Where two boards meet at a leg under a trolley's tray, a hidden brace has to tie them together across the corner. There are four in each trolley, so 2,000 a year.

Datum: the line where the boards' inner faces would meet at 90 degrees. The leg fills that corner and stands 14 mm out from each face, with a 3 mm radius on its edge. z = 0 lies 13 mm below the tray's underside; stay below it, so that a screwdriver has room. The boards reach at least 35 mm further down.

Each board has one 2.8 mm pilot hole, 62 mm from the datum and at z = -12.5, 16 mm deep, for a 4 x 30 mm countersunk wood screw.

The brace takes up to 50 N along either board when the trolley is pushed sideways. It is used indoors and is not seen.

Glue can carry this load easily: each wing has a 60 x 25 mm face on its board, so 50 N is only 0.03 MPa. The screws clamp the joint while the glue sets and back it up later.

I make it of beech, routed from board and left unstained because nobody sees it. The wings are 15 mm thick, which leaves half of a 30 mm screw in the board, 1 mm short of the pilot's end. They run to 76 mm from the corner, 14 mm past the screw.

A web of about 23 mm joins the wings across the corner. The grain runs along it, so it isn't short where the brace works hardest. The notch is 16 mm, which clears the leg by 2 mm on each side and lets both glue faces close. Screw holes are 4.5 mm, countersunk to 8 mm.

CAD program (FreeCAD, mm):

```python
"""Corner block."""

import FreeCAD as App
import Part
from FreeCAD import Vector

BRACE_L, BRACE_W, BRACE_H, BRACE_WEB, BRACE_NOTCH, BRACE_R, BRACE_SCREW = 76, 15, 25, 46, 16, 6, 62
SCREW_D = 4
SCREW_CLEAR = 4.5


def brace_outline():
    """The corner where the boards' inner faces meet is the origin, and the wings lie along x and y.

    The grain runs across the corner: along x once the finished block is turned by 45 degrees.
    """
    half = [(BRACE_NOTCH, 0), (BRACE_L, 0), (BRACE_L, BRACE_W), (BRACE_WEB, BRACE_W)]
    return [(BRACE_NOTCH, BRACE_NOTCH)] + half + [(y, x) for x, y in reversed(half)]


def brace_holes():
    return [
        (Vector(BRACE_SCREW, BRACE_W, -BRACE_H / 2), Vector(0, -1, 0)),
        (Vector(BRACE_W, BRACE_SCREW, -BRACE_H / 2), Vector(-1, 0, 0)),
    ]


points = [Vector(x, y, -BRACE_H) for x, y in brace_outline()]
outline = Part.makePolygon(points + points[:1])
block = Part.Face(outline).extrude(Vector(0, 0, BRACE_H))

# upright edges at the notch and at both ends of the web
corners = App.BoundBox(BRACE_W - 1, BRACE_W - 1, -BRACE_H + 1, BRACE_WEB + 1, BRACE_WEB + 1, -1)
block = block.makeFillet(BRACE_R, [e for e in block.Edges if corners.isInside(e.CenterOfMass)])

for seat, direction in brace_holes():
    block = block.cut(Part.makeCylinder(SCREW_CLEAR / 2, BRACE_W + 2, seat, direction))
    block = block.cut(Part.makeCone(SCREW_D, 0, SCREW_D, seat, direction))

result = block.rotated(Vector(0, 0, 0), Vector(0, 0, 1), 45)
Part.show(result)
```
